A launcher's carriage is stopped by buffers at the head of its rail, and this part carries the blow from two of them into the carriage's side plate. Take the plane where the buffers touch, and the plate's outer face, as datums. The two buffer pads are 32 mm across, centred 14 mm outboard of the face and 24 mm above and below the middle. The side plate ends 30 mm behind the contact plane and has six M5 threads, 39, 51 and 63 mm behind it and 20 mm above and below the middle. Each pad pushes with 1.8 kN in a normal launch and 3.8 kN if the launcher is fired empty. With one on either side of the carriage, 200 are needed a year.

An angle is the natural shape: one leg lies on the side plate, the other stands out before the pads. It is sawn from 6 mm extruded angle in 6061-T6.

The foot is 70 mm long, to reach past the last screws, and 92 mm high. The ear stands out 35 mm, which is 5 mm past the pads' outer edges. Its outer corners are milled to 22 mm radius, almost concentric with the pads, so only unused metal goes.

The foot is weakest at the first pair of screw holes. In an empty shot the two pads push 7.6 kN, 11 mm outside its mid-plane: 84 N m on 81 × 6 mm gives 172 MPa, and the direct push adds 16. The total of 188 MPa compares with a yield of 240; a normal launch gives about half of it.

The model, in FreeCAD:

```python
"""Striker. From the side plate's face and the face that meets the buffers; y runs aft."""

import FreeCAD as App
import Part
from FreeCAD import Vector

LEFT = Vector(-1, 0, 0)
CLEAR = {3: 3.4, 4: 4.5, 5: 5.5, 6: 6.6, 8: 8.2}  # ISO 273, but closer for M8


def slab(x0, x1, y0, y1, z0, z1):
    return Part.makeBox(x1 - x0, y1 - y0, z1 - z0, Vector(x0, y0, z0))


RAIL_W = 100
HALF = RAIL_W / 2
SIDE_X = 56
SIDE_T = 6
STRIKER_SCREWS = [(y, z) for y in (2547, 2559, 2571) for z in (30, 70)]
CONTACT_Y, STRIKER_T, STRIKER_BACK, STRIKER_OUT, STRIKER_H = 2610, 6, 2540, 97, 92
STRIKER_FOOT, STRIKER_EAR, STRIKER_CORNER = CONTACT_Y - STRIKER_BACK, STRIKER_OUT - SIDE_X - SIDE_T, 22  # extruded angle
STRIKER_HOLES = [
    Part.makeCylinder(CLEAR[5] / 2, STRIKER_T + 2, Vector(STRIKER_T + 1, CONTACT_Y - y, z - HALF), LEFT)
    for y, z in STRIKER_SCREWS
]


def striker_ear():
    half = STRIKER_H / 2
    ear = slab(0, STRIKER_EAR, 0, STRIKER_T, -half, half)
    corners = [
        e for e in ear.Edges
        if abs(e.CenterOfMass.x - STRIKER_EAR) < 1e-4 and abs(e.CenterOfMass.y - STRIKER_T / 2) < 1e-4
    ]
    return ear.makeFillet(STRIKER_CORNER, corners)


striker = slab(0, STRIKER_T, 0, STRIKER_FOOT, -STRIKER_H / 2, STRIKER_H / 2)
striker = striker.fuse(striker_ear()).removeSplitter()
striker = striker.cut(STRIKER_HOLES)

result = striker.removeSplitter()
Part.show(result)
```
